Elbow housing of a 50 kg robot, 60 a year. It joins two axes and holds the gears for the wrist.

Datum: elbow axis (y); forward −x; up z.
- Elbow reducer: face y = 85, pilot 200 mm, sixteen M10 on 219 mm. Its motor's shaft enters it from the other side: face y = 2, pilot 110 mm.
- Roll axis: along x at z = 210. Reducer face x = −205, pilot 190 mm, twelve M8 on 210 mm.
- A plate with three motors closes the rear at x = 20. Their pinions mesh at 75 mm centres with gears on the roll axis.
- Two pinions need outer bearings (32 mm outside) at x = −56 to −46, 53 mm to the near side of the roll axis, 53 mm above and below it.
- A stop block at radius 144 round the elbow axis brings 26 kN from a crash element on either end, along a line 42 mm from the middle of its four screws.
- Peak torque 3.1 kN m. Gears run in grease; outside, coolant mist.
- Each kilogram here costs the shoulder 9 N m.

The shoulder pays for every kilogram, so the housing is A356-T6. Its shape has rooms opening four ways, which suits sand casting with cores, and patterns are affordable at 60 a year. Walls are 12 mm.

A drum round the elbow axis carries one reducer, and a box round the roll axis holds the gear room and the other. A cored web ties them together.

Alignment sets the machining. The elbow reducer's bore and its motor's pilot are cut in one setting, because the motor's shaft stands in the reducer. Lugs in two corners of the gear room carry the pinions' outer bearings. Their seats and the rear dowel holes are held within 0.04 mm, so the gears keep their backlash.

Aluminium threads are deep: 23 mm for the reducer's M10 and 31 mm for the stop block's four. At about 70 kN each and a friction of 0.12, those four hold 34 kN of straight push. But the crash passes 42 mm from their middle and twists the block with 1.1 kN m. Their distances from that middle add up to 110 mm, so at 8.4 kN each they resist only 0.92 kN m, even with no push to hold. On its screws alone, the block would slip at about 18 kN, short of the 26 kN. So its seat has two 10 mm dowel holes, 25 mm deep, at radius 155 and 11° to each side of the block's middle, for hardened dowels 50 mm long that also enter the block. The block's designer is asked for two 10 mm holes through it at the same places, reamed together with these. Without any help from friction, the worse loaded dowel takes about 26 kN, which is 104 MPa on the aluminium.

Cast pads carry hoses, clamps and a connector box.

The model, in FreeCAD:

```python
"""Elbow housing. U is the elbow axis and R the roll axis; R, B and T also name the three wrist motors. The buffer is the stop block."""

import math
import FreeCAD as App
import Part
from FreeCAD import Vector

X, Y, Z = Vector(1, 0, 0), Vector(0, 1, 0), Vector(0, 0, 1)
ORIGIN = Vector(0, 0, 0)
SIDES = (-1, 1)  # near, far
PITCH = {3: 0.5, 4: 0.7, 5: 0.8, 6: 1, 8: 1.25, 10: 1.5, 12: 1.75, 16: 2, 20: 2.5}
TAP_DRILL = {3: 2.5, 4: 3.3, 5: 4.2, 6: 5, 8: 6.8, 10: 8.5, 12: 10.2, 16: 14, 20: 17.5}
GAUGE_D, GAUGE_DEEP = 6, 7  # mastering holes, a pair across each arm joint: a gauge with two pins enters both at zero
BEARING = {"6204": (20, 47, 14), "6305": (25, 62, 17), "6201": (12, 32, 10), "6901": (12, 24, 6), "6805": (25, 37, 7), "6813": (65, 85, 10)}
STOCK = 3
SLIP = 0.04
EDGE_BREAK = 0.3  # on cut edges that a hand meets; on sheet, bar and castings too large to tumble it is brushed by hand, which the programs leave out
PLUG = 6  # socket plug in the gear room's drain, where the old grease leaves
BLANK = 10  # socket plugs in the spare threads for the user's fittings
ELBOW_UP = 210
MEDIUM = {"pilot": 110, "pcd": 145, "screw": 8}
CORNERS = (45, 135, 225, 315)
U_RV = {"body": 200, "rear": 61, "pcd": 219, "count": 16, "screw": 10}
R_RV = {"body": 190, "rear": 48, "pcd": 210, "count": 12, "screw": 8}
CLAMP_SCREW = 26
U_CASE_Y = 85
U_RANGE = (-80, 175)
BUFFER_R = 144
BUFFER_W = 40
BUFFER_PITCH = 11
BUFFER_PAD_Y = 46
CRASH_ANGLE = 46
CRASH_BACK = 45
DRUM_R, U_MOTOR_Y, U_SEAT_D, U_NIPPLE_R = 125, 2, 176, 95
CASE_HALF, CASE_FRONT, CASE_REAR, CASE_WALL, RING_R = 114, -205, 20, 12, 118
CASE_SECTION = [(114, 114, 28), (-114, 114, 28), (-114, -114, 28), (-1, -114, 3), (-1, -80, 3), (85, -80, 8), (85, -45, 8), (114, -22, 15)]  # about the R axis
MOTOR_PLATE_SCREWS = [(0, 101), (101, 0), (-101, 0), (8, -66), (68, -62)]
MOTOR_PLATE_DOWELS = [(80, -22), (-16, 103)]
W_M = 2
W_TEETH = {"R": (25, 50), "B": (30, 45), "T": (35, 40)}
W_OFFSET = W_M * sum(W_TEETH["R"]) / 2 / math.sqrt(2)
W_MOTORS = {"R": (-W_OFFSET, -W_OFFSET), "B": (-W_OFFSET, W_OFFSET), "T": (W_OFFSET, W_OFFSET)}
NOSED = "RB"
W_LUG_X = -44
W_LUG_T = 14
W_LUG_R = 24
NOSE_BEARINGS = [W_MOTORS[axis] for axis in NOSED]
CLAMP_X, CLAMP_Y, CLAMP_Z = -168, (90, -38), 336
SHIELD_X = -104
SHIELD_T = 13
LEAD_BOX_X = (-25, 115)
LEAD_BOX_Z = 330
LEAD_BOX_SCREWS = [Vector(x, s * 63, LEAD_BOX_Z) for x in (-15, 8) for s in SIDES]
PANEL_Y0 = -120
FITTING_SCREWS = [(x, z) for x in (-45, -12) for z in (150, 270)]


def facing(at, way, x_dir=None):
    """The plane at a point whose normal is way."""
    if x_dir is None:
        x_dir = Y if abs(way.x) > 0.9 else X
    return App.Placement(at, App.Rotation(x_dir, way.cross(x_dir), way, "ZXY"))


def ring(centre, axis, pcd, angles):
    """Points on a pitch circle; angles may be a count."""
    u, v = (Y, Z) if abs(axis.x) > 0.9 else (X, Z) if abs(axis.y) > 0.9 else (X, Y)
    if isinstance(angles, int):
        angles = [(i + 0.5) * 360 / angles for i in range(angles)]
    return [centre + (u * math.cos(math.radians(a)) + v * math.sin(math.radians(a))) * (pcd / 2) for a in angles]


def leaning(radius, angle):
    """A point about a shoulder or elbow axis, leaning forward from upright."""
    return Vector(-radius * math.sin(math.radians(angle)), 0, radius * math.cos(math.radians(angle)))


def corners(points):
    """Each corner (u, v, size) as its start, middle and end. A size above 0 rounds it, one below 0 chamfers it."""
    found = []
    for before, (u, v, *size), after in zip([points[-1], *points], points, [*points[1:], points[0]]):
        at, size = Vector(u, v, 0), size[0] if size else 0
        a = (Vector(before[0], before[1], 0) - at).normalize()
        b = (Vector(after[0], after[1], 0) - at).normalize()
        half = a.getAngle(b) / 2
        reach = size / math.tan(half) if size > 0 else -size
        middle = at + (a + b).normalize() * (size * (1 / math.sin(half) - 1)) if size > 0 else None
        found.append((at + a * reach, middle, at + b * reach))
    return found


def outline(plane, points):
    """A face through corners."""
    bends = corners(points)
    edges = []
    for (start, middle, end), (following, _, _) in zip(bends, [*bends[1:], bends[0]]):
        if middle is not None:
            edges.append(Part.Arc(start, middle, end).toShape())
        elif (end - start).Length > 1e-6:
            edges.append(Part.LineSegment(start, end).toShape())
        if (following - end).Length > 1e-6:
            edges.append(Part.LineSegment(end, following).toShape())
    face = Part.Face(Part.Wire(edges))
    face.Placement = plane
    return face


def break_rims(casting, at, way):
    """Breaks the outer edges of a casting's machined faces that pass through a point and look along way."""
    faces = [face for face in casting.Faces if isinstance(face.Surface, Part.Plane)
             and face.normalAt(0, 0).dot(way) > 0.99999 and abs((face.CenterOfMass - at).dot(way)) < 1e-3]
    return casting.makeChamfer(EDGE_BREAK, [edge for face in faces for edge in face.OuterWire.Edges])


def turned(points, plane):
    """Revolves (radius, height) corners about a plane's normal."""
    upright = App.Placement(plane.Base, plane.Rotation * App.Rotation(X, 90))
    return outline(upright, points).revolve(plane.Base, plane.Rotation.multVec(Z), 360)


def block(x0, x1, y0, y1, z0, z1, radius):
    """A box between bounds, with all edges rounded."""
    box = Part.makeBox(x1 - x0, y1 - y0, z1 - z0, Vector(x0, y0, z0))
    return box.makeFillet(radius, box.Edges)


def bore(part, at, way, d, depth, above=0, lead=0):
    """A bore into the face whose outward normal is way. above: stock over that face; lead: chamfer at its mouth."""
    points = at if isinstance(at, list) else [at]
    part = part.cut([Part.makeCylinder(d / 2, depth + above, p - way * depth, way) for p in points])
    if lead:
        part = part.cut([Part.makeCone(d / 2, d / 2 + lead, lead, p - way * lead, way) for p in points])
    return part


def fitted(part, at, way, d, depth, lead=0.5):
    """A seat that is reamed or finish bored."""
    return bore(part, at, way, d, depth, lead=lead)


def tapped(part, at, way, d, depth):
    """A blind thread, drilled two pitches deeper."""
    part = bore(part, at, way, d, depth)
    return bore(part, at, way, TAP_DRILL[d], depth + 2 * PITCH[d])


def threaded(part, at, way, d, wall, above=0):
    """A thread right through a wall."""
    return bore(part, at, way, d, wall, above)


def gauge_hole(part, at, way):
    return bore(part, at, way, GAUGE_D, GAUGE_DEEP, above=2)


U_NIPPLES = ring(Y * (U_MOTOR_Y - STOCK), Y, 2 * U_NIPPLE_R, (30, 210))
R_CENTRE = Z * ELBOW_UP
BUFFER_PLANE = facing(Y * U_CASE_Y, Y, leaning(1, sum(U_RANGE) / 2))
BUFFER_SPOTS = ring(ORIGIN, Z, 2 * BUFFER_R, [(i - 2.5) * BUFFER_PITCH for i in range(6)])  # its seat is faced round these; the inner four take screws
BUFFER_SCREWS = BUFFER_SPOTS[1:-1]
BUFFER_DOWELS = ring(ORIGIN, Z, 2 * 155, (-BUFFER_PITCH, BUFFER_PITCH))  # they take the crash, which would twist the block on its screws
CLAMP_SPOTS = [Vector(CLAMP_X + s * CLAMP_SCREW, y, CLAMP_Z) for y in CLAMP_Y for s in SIDES]
ELBOW_NIPPLE, ELBOW_DRAIN, ELBOW_BLANK = Vector(-80, 0, ELBOW_UP + CASE_HALF), Vector(-120, -CASE_HALF, 130), Vector(SHIELD_X, -89, 27)
U_MOTOR_TAPS = ring(Y * U_MOTOR_Y, Y, MEDIUM["pcd"], CORNERS)
GREASE_WAYS = ring(R_CENTRE + X * (CASE_FRONT + R_RV["rear"] + 3), X, 146, (15, 75, 135, 195, 235))  # from the gear room to the R reducer
GEAR_ROOM = [(94, 94, 40), (-92, 92, 38), (-92, -92, 38), (-16, -92, 30), (-14, -56, 8), (56, -56, 15), (56, 8, 10), (94, 12, 28)]


def across(x):
    """The plane square to the R axis."""
    return facing(R_CENTRE + X * x, X)


def on_plate(x, points):
    return [R_CENTRE + Vector(x, y, z) for y, z in points]


def buffer_plan(margin=0):
    """An arc about the U axis that ends at the seats of the crash elements."""
    rims = []
    for radius in (BUFFER_R + BUFFER_W / 2 + margin, BUFFER_R - BUFFER_W / 2 - 2 * margin):
        end = CRASH_ANGLE - math.degrees(math.asin((CRASH_BACK - margin) / radius))
        rims.append(ring(ORIGIN, Z, 2 * radius, (-end, 0, end)))
    (a, b, c), (d, e, f) = rims
    edges = [Part.Arc(a, b, c), Part.LineSegment(c, f), Part.Arc(f, e, d), Part.LineSegment(d, a)]
    return Part.Face(Part.Wire([edge.toShape() for edge in edges]))


def buffer_pad():
    """The seat of the buffer block, with its outer rim broken."""
    plan = buffer_plan(3)
    plan.Placement = BUFFER_PLANE
    pad = plan.extrude(-Y * (U_CASE_Y - BUFFER_PAD_Y))
    rim = [edge for edge in pad.Edges if isinstance(edge.Curve, Part.Circle) and edge.Curve.Radius > BUFFER_R
           and edge.CenterOfMass.y > U_CASE_Y - 1]
    return pad.makeChamfer(EDGE_BREAK, rim)


def case_web():
    """The web under the gear case, with its front edge broken on the motor's side."""
    web = outline(facing(Y * U_MOTOR_Y, -Y), [(-185, 125), (-132, 30, 40), (-132, -52, 10), (-60, -52), (15, 60), (15, 140), (-140, 140)]).extrude(Y * 72)
    rim = [edge for edge in web.Edges if edge.BoundBox.YMax < U_MOTOR_Y + 0.1 and edge.CenterOfMass.x < -DRUM_R and edge.CenterOfMass.z < 125]
    return web.makeChamfer(EDGE_BREAK, rim)


def elbow_skin():
    skin = outline(across(-150), CASE_SECTION).extrude(X * (150 + CASE_REAR + STOCK))
    drum_rim = DRUM_R - 2 * STOCK / (U_CASE_Y + 2 * STOCK - U_MOTOR_Y)  # the drum's draft reaches DRUM_R at the top of the stock
    pieces = [
        turned([(0, CASE_FRONT - STOCK), (RING_R, CASE_FRONT - STOCK), (RING_R + 2, -150, 20), (100, -132), (0, -132)], facing(R_CENTRE, X, Z)),
        turned([(0, U_MOTOR_Y - STOCK), (DRUM_R - 2, U_MOTOR_Y - STOCK, 8), (drum_rim, U_CASE_Y, -EDGE_BREAK), (0, U_CASE_Y)],
               facing(ORIGIN, Y, leaning(1, 55))),
        case_web(),
        buffer_pad(),
        block(-142, -100, -14, 60, -58, -40, 5),  # lip
        block(SHIELD_X, SHIELD_X + SHIELD_T, -112, 14, -38, 120, 4),  # shield before the U motor
        block(CASE_FRONT + 4, CASE_FRONT + 20, 70, CASE_HALF, 122, 146, 4),  # lug under the ring
        block(CLAMP_X - 36, CLAMP_X + 38, CLAMP_Y[1] - 20, CLAMP_Y[0] + 19, ELBOW_UP + 45, CLAMP_Z, 5),
        block(LEAD_BOX_X[0], CASE_REAR - 2, -74, 74, LEAD_BOX_Z - 14, LEAD_BOX_Z, 2),
        block(-62, 6, PANEL_Y0, -100, 132, 288, 5),  # pad for the fitting plate
        block(-125, -15, 100, RING_R + 2, 205, 295, 5),  # pad on the far side
    ]
    for piece in pieces:
        skin = skin.fuse(piece)
    return skin.removeSplitter()


def cast_elbow():
    half = CASE_HALF - CASE_WALL
    elbow = elbow_skin()
    low, high = ELBOW_UP - 40, ELBOW_UP + 40
    elbow = elbow.cut(outline(facing(-Y * CASE_HALF, -Y), [(-130, low, 4), (-110, low, 4), (-110, high, 4), (-130, high, 4)]).extrude(Y * 3))  # recess in the near side
    # cores in the web, behind the seat of the buffer block, and under the clamp
    web = U_MOTOR_Y + CASE_WALL
    elbow = elbow.cut(outline(facing(Y * web, -Y), [(-150, 88, 5), (-121, 36, 5), (-95, 86, 60), (-30, 120, 3), (-30, 150), (-130, 150), (-130, 98, 8)]
                              ).extrude(Y * (BUFFER_PAD_Y - web)))
    elbow = elbow.cut(outline(across(CLAMP_X - 22), [(68, 109, 5), (68, 88, 5), (106, 52), (125, 52), (125, 109)]).extrude(X * 44))
    # gear room and the rooms of both reducers
    elbow = elbow.cut(outline(across(-135), [(half, half, 18), (-half, half, 18), (-half, -half, 18), (-14, -half, 10), (-14, -67, 5), (72, -67, 10),
                                             (72, -38, 10), (half, -15, 10)]).extrude(X * 130))
    elbow = elbow.cut(outline(across(-10), GEAR_ROOM).extrude(X * 40))
    for u, v in NOSE_BEARINGS:  # lugs in two corners
        lug = [(W_OFFSET - W_LUG_R, W_OFFSET - W_LUG_R, W_LUG_R), (half + 2, W_OFFSET - W_LUG_R), (half + 2, half + 2, 18), (W_OFFSET - W_LUG_R, half + 2)]
        elbow = elbow.fuse(outline(across(W_LUG_X), [(math.copysign(y, u), math.copysign(z, v), *r) for y, z, *r in lug]).extrude(-X * W_LUG_T))
    elbow = elbow.removeSplitter()
    elbow = elbow.cut([Part.makeCylinder(BEARING["6201"][1] / 2 - STOCK, W_LUG_T, p, -X) for p in on_plate(W_LUG_X, NOSE_BEARINGS)])
    room = R_RV["body"] / 2 - STOCK
    elbow = elbow.cut(turned([(0, CASE_FRONT - STOCK), (room, CASE_FRONT - STOCK), (room, CASE_FRONT + R_RV["rear"] + 3),
                              (60, CASE_FRONT + R_RV["rear"] + 3), (60, -125), (0, -125)], across(0)))
    floor, pilot, room = U_CASE_Y - U_RV["rear"] - 2, MEDIUM["pilot"] / 2 - STOCK, U_RV["body"] / 2 - STOCK
    elbow = elbow.cut(turned([(0, -10), (pilot, -10), (pilot, floor), (room, floor), (room, U_CASE_Y + STOCK), (0, U_CASE_Y + STOCK)],
                             facing(ORIGIN, Y)))
    return elbow.removeSplitter()


case, front, motor, floor = Y * U_CASE_Y, R_CENTRE + X * CASE_FRONT, Y * U_MOTOR_Y, U_CASE_Y - U_RV["rear"] - 2 - U_MOTOR_Y
elbow = cast_elbow()
elbow = bore(elbow, [BUFFER_PLANE.multVec(p) for p in BUFFER_SPOTS], Y, BUFFER_W + 18, 0, STOCK)
elbow = elbow.removeSplitter()
elbow = fitted(elbow, case, Y, U_RV["body"] + SLIP, U_RV["rear"] + 2, lead=1.5)
elbow = fitted(elbow, case - Y * (U_RV["rear"] + 2), Y, MEDIUM["pilot"] + SLIP, floor + STOCK, lead=0)  # the motor's pilot, bored with the reducer's
elbow = tapped(elbow, ring(case, Y, U_RV["pcd"], U_RV["count"]), Y, U_RV["screw"], 23)
elbow = tapped(elbow, [BUFFER_PLANE.multVec(p) for p in BUFFER_SCREWS], Y, 12, 31)
elbow = fitted(elbow, [BUFFER_PLANE.multVec(p) for p in BUFFER_DOWELS], Y, 10, 25)  # reamed together with the block's holes
elbow = bore(elbow, motor, -Y, U_SEAT_D, 0, STOCK)
elbow = threaded(elbow, U_MOTOR_TAPS, -Y, MEDIUM["screw"], floor, above=STOCK)
elbow = threaded(elbow, U_NIPPLES, -Y, 6, floor + STOCK)
elbow = bore(elbow, front, -X, 2 * RING_R + 10, 0, STOCK)
elbow = fitted(elbow, front, -X, R_RV["body"] + SLIP, R_RV["rear"] + 3, lead=1.5)
elbow = tapped(elbow, ring(front, X, R_RV["pcd"], R_RV["count"]), -X, R_RV["screw"], 17)
elbow = bore(elbow, GREASE_WAYS, -X, 9, 20)
elbow = elbow.cut(outline(across(CASE_REAR), CASE_SECTION).extrude(X * STOCK))
elbow = tapped(elbow, on_plate(CASE_REAR, MOTOR_PLATE_SCREWS), X, 8, 16)
elbow = fitted(elbow, on_plate(CASE_REAR, MOTOR_PLATE_DOWELS), X, 6, 11)
elbow = fitted(elbow, on_plate(W_LUG_X, NOSE_BEARINGS), X, BEARING["6201"][1], W_LUG_T, lead=1)
elbow = tapped(elbow, CLAMP_SPOTS, Z, 6, 13)
elbow = tapped(elbow, [Vector(x, PANEL_Y0, z) for x, z in FITTING_SCREWS], -Y, 6, 11)
elbow = threaded(elbow, ELBOW_NIPPLE, Z, 6, CASE_WALL)
elbow = threaded(elbow, ELBOW_DRAIN, -Y, PLUG, CASE_WALL)
elbow = threaded(elbow, ELBOW_BLANK, -X, BLANK, SHIELD_T)
elbow = tapped(elbow, LEAD_BOX_SCREWS, Z, 6, 11)
elbow = gauge_hole(elbow, Vector(DRUM_R - 1, 45, 0), X)
elbow = gauge_hole(elbow, R_CENTRE + Vector(CASE_FRONT + 30, RING_R + 1, 0), Y)
elbow = elbow.removeSplitter()
elbow = break_rims(elbow, front, -X)

result = elbow
Part.show(result)
```
